- Fixed mark against which the operator reads a slide's position. The scale moves past it; its divisions are 5 mm apart.
- One piece must serve two places on each machine, X and Y: 120 a year.
- The scale's front face is the datum. An M4 thread in a level seat lies 11.3 mm out from it.
- The seat is 30 mm below the scale's lower edge at X, and 25 mm below it at Y.
- Division lines start at the scale's lower edge and are 7 mm long, every tenth 13 mm.
- The scale's screw heads stand 2.4 mm proud and begin 18 mm above that edge.
- At Y a gutter wall stands 18.3 mm out from the scale.
- Emulsion and way oil drip on it. It carries no load but a chance knock.

The brief asks for one mark that suits two seat heights. A bent angle with a 30 mm blade does that: 1.52 mm DC01, laser cut, bent once and powder coated against the emulsion.

- **Height:** the blade rises 30 mm, its taper starting at 24 mm. The tip stands level with the X scale's lower edge. It overlaps the Y scale by 5 mm, which leaves the top 2 mm of the 7 mm lines in sight, and passes 13 mm below the scale's screw heads. A 34 mm blade would end 2 mm above those lines at Y and hide the one that it should point to.
- **Gap:** the screw hole lies 10 mm from the blade's face, which puts the blade about 1.3 mm from the scale. The 8 mm pan head stays 3 mm clear of the bend.
- **Tip:** the blade is 16 mm wide and narrows to 2 mm over its last 6 mm. That is less than half a division, so it points to one line at X and at Y.
- **Foot:** it is 15 mm deep and ends 2 mm short of the gutter wall.

The model, in FreeCAD:

```python
"""Pointer.

The seat is z = 0. The blade's face toward the scale is y = 0, 1.3 mm out from the scale's front face; the foot runs outward, to -y.
"""

import math
import FreeCAD as App
import Part
from FreeCAD import Vector

SHEET = 1.52  # 16 gauge, bent at a radius of one thickness
HOLE = 4.5  # M4 clearance

# Section of the bent sheet, drawn at x = -8
outside = 2 * SHEET
middle = math.sqrt(0.5)


def bend_point(radius):
    """The middle of a bend's arc."""
    return Vector(-8, -outside + radius * middle, outside - radius * middle)


a = Vector(-8, -15, 0)
b = Vector(-8, -outside, 0)
c = Vector(-8, 0, outside)
d = Vector(-8, 0, 30)
e = Vector(-8, -SHEET, 30)
f = Vector(-8, -SHEET, outside)
g = Vector(-8, -outside, SHEET)
h = Vector(-8, -15, SHEET)

profile = Part.Wire([
    Part.makeLine(a, b),
    Part.Arc(b, bend_point(outside), c).toShape(),
    Part.makeLine(c, d),
    Part.makeLine(d, e),
    Part.makeLine(e, f),
    Part.Arc(f, bend_point(SHEET), g).toShape(),
    Part.makeLine(g, h),
    Part.makeLine(h, a),
])
pointer = Part.Face(profile).extrude(Vector(16, 0, 0))

# The pointed outline, seen along y
corners = [(-8, 0), (8, 0), (8, 24), (1, 30), (-1, 30), (-8, 24), (-8, 0)]
outline = Part.makePolygon([Vector(x, 0, z) for x, z in corners])
pointer = pointer.common(Part.Face(outline).extrude(Vector(0, -15, 0)))

# Clearance hole
pointer = pointer.cut(Part.makeCylinder(HOLE / 2, SHEET + 2, Vector(0, -10, -1)))

result = pointer.removeSplitter()
Part.show(result)
```
